A warehouse robot that carries 600 kg shelves has a 6 mm steel floor plate. Two upright stiffeners run lengthways on it and pass the lift's load to a cross rib at each end. Design the stiffener. Heights count from the plate's top, lengths from the robot's middle, and widths from its centre line.

- The cross ribs' faces stand at 288 mm to either side of the middle and are at least 70 mm high there. The wheels that carry the robot stand 390 mm to either side of the middle.
- From 146 to 288 mm at one end, a 4 mm steel shelf meets the stiffener's outer face, 182 mm from the centre line. The shelf's top is 70 mm up.
- Free width: from 162 mm (the lift's foot) to 188 mm (posts).
- Worst load, with the shelf off centre: 5.2 kN downward, spread over the middle 460 mm.
- Cable bundles are tied along it.
- Dry indoor use; all neighbours are mild steel.
- 600 a year.

The stiffener is 576 mm long, but the floor bends between wheels that stand 390 mm from the middle. With 5.2 kN over the middle 460 mm, the greatest moment is 2,600 N x (390 - 115) mm = 715 Nm.

I make it a flat strip of S235, 6 mm thick and 70 mm high, so that its top is level with the shelf that joins it. Five 24 mm holes, 58 mm apart at mid height, take the cable ties. They cost little there: the section modulus at a hole is still about 4,700 mm³, so the strip alone sees 715,000/4,700 = 152 MPa, and S235 yields at 235. The floor plate welded under it lowers that further.

Laser cutting makes outline and holes in one go, with no bend and no machining. Mild steel welds to all its neighbours and is powder coated with them. Both ends are square and the piece is symmetrical, so it fits either side and can't be put in the wrong way round.

The model, in build123d:

```python
"""Long rib, drawn lying flat: x runs from the robot's middle, y is the height above the floor plate's top.

BASE_Z, BASE_TOP and RIB_TOP count from the ground under the robot, 30 mm below the plate's top.
"""

from build123d import *

BASE_Z, BASE_T = 24, 6
BASE_TOP = BASE_Z + BASE_T
RIB_T = 6
RIB_TOP = 100
CROSS_X = 288
RIB_HOLE = 24
RIB_HOLE_PITCH = 58
BRIDGE_R = 8


def rib(*steps):
    """steps: from the middle outward, how far each reaches and the height of its top above the ground."""
    right = [(x, top - BASE_TOP) for (start, _), (end, top) in zip([(0, 0), *steps], steps) for x in (start, end)][1:] + [(steps[-1][0], 0)]
    with BuildPart() as part:
        with BuildSketch() as outline:
            Polygon(*right[::-1], *((-x, y) for x, y in right), align=None)
            if corners := outline.vertices().filter_by(lambda v: abs(v.X) < steps[-1][0] - 1):
                fillet(corners, BRIDGE_R)
            with Locations((0, (RIB_TOP - BASE_TOP) / 2)), GridLocations(RIB_HOLE_PITCH, 0, 5, 1):
                Circle(RIB_HOLE / 2, mode=Mode.SUBTRACT)
        extrude(amount=RIB_T)
    return part.part


result = rib((CROSS_X, RIB_TOP))
```
